Each eye of our robot head has a small camera, and people must be able to see from across a bench where the eye points. I want a bright ring round the lens, against the dark eyeball.

The eyeball's front is a flat, 16.1 mm across, 7.5 mm ahead of the eye's centre. The camera is a cylinder of 8.0 mm and stands 2.0 mm out of that flat, on its centre. The lens needs 4 mm clear. The ring has to cover the rest of the camera's face and hold the camera central. The eye swings close behind the mask, so nothing may reach further than 13 mm from the eye's centre. The camera gives off 0.5 W. There is no load beyond a careless finger. Four a year.

The ring must look bright and stay thin, and it is fully round, so it is turned from aluminium 6061 and left bare. Metal also gives the camera's front a path to shed some of its heat.

The outside is 16 mm, just inside the eyeball's flat. From the back, a seat of 8.1 mm and 2 mm depth slips over the camera and centres it with 0.05 mm a side. The camera's face then meets the seat's floor as the ring meets the eyeball, where it is glued.

Total thickness is 3 mm. A 1 mm chamfer on the front rim takes off the corner that would swing nearest the mask; the furthest point is then 12.6 mm from the eye's centre. The lens looks through a 4 mm hole. A shallow dish in the front, 12 mm across and 0.2 mm deep, leaves 0.8 mm of metal over the camera.

The model, in build123d:

```python
"""Bezel. Its back is at z = 0, on the eyeball's flat and 7.5 mm ahead of the eye's centre; z points forward."""

from build123d import *

CAMERA_SEAT_D = 8.1
BEZEL_D, BEZEL_T, BEZEL_SEAT, BEZEL_CHAMFER, LENS_D = 16, 3, 2, 1, 4
BEZEL_DISH_D, BEZEL_DISH = 12, 0.2


def disc(d, z0, z1, at=(0, 0), mode=Mode.ADD):
    """An upright cylinder from z0 to z1."""
    with Locations((*at, (z0 + z1) / 2)):
        Cylinder(d / 2, abs(z1 - z0), mode=mode)


def outline(points, plane=Plane.XY):
    with BuildSketch(plane) as sketch:
        with BuildLine():
            Polyline(*points, close=True)
        make_face()
    return sketch.sketch


def turned(profile):
    """Revolves a half section of (radius, z) about z."""
    revolve(outline(profile, Plane.XZ), Axis.Z)


rim, seat = BEZEL_D / 2, CAMERA_SEAT_D / 2
with BuildPart() as bezel:
    turned([(seat, 0), (rim, 0), (rim, BEZEL_T - BEZEL_CHAMFER), (rim - BEZEL_CHAMFER, BEZEL_T), (LENS_D / 2, BEZEL_T), (LENS_D / 2, BEZEL_SEAT), (seat, BEZEL_SEAT)])
    disc(BEZEL_DISH_D, BEZEL_T - BEZEL_DISH, BEZEL_T, mode=Mode.SUBTRACT)

result = bezel.part
```
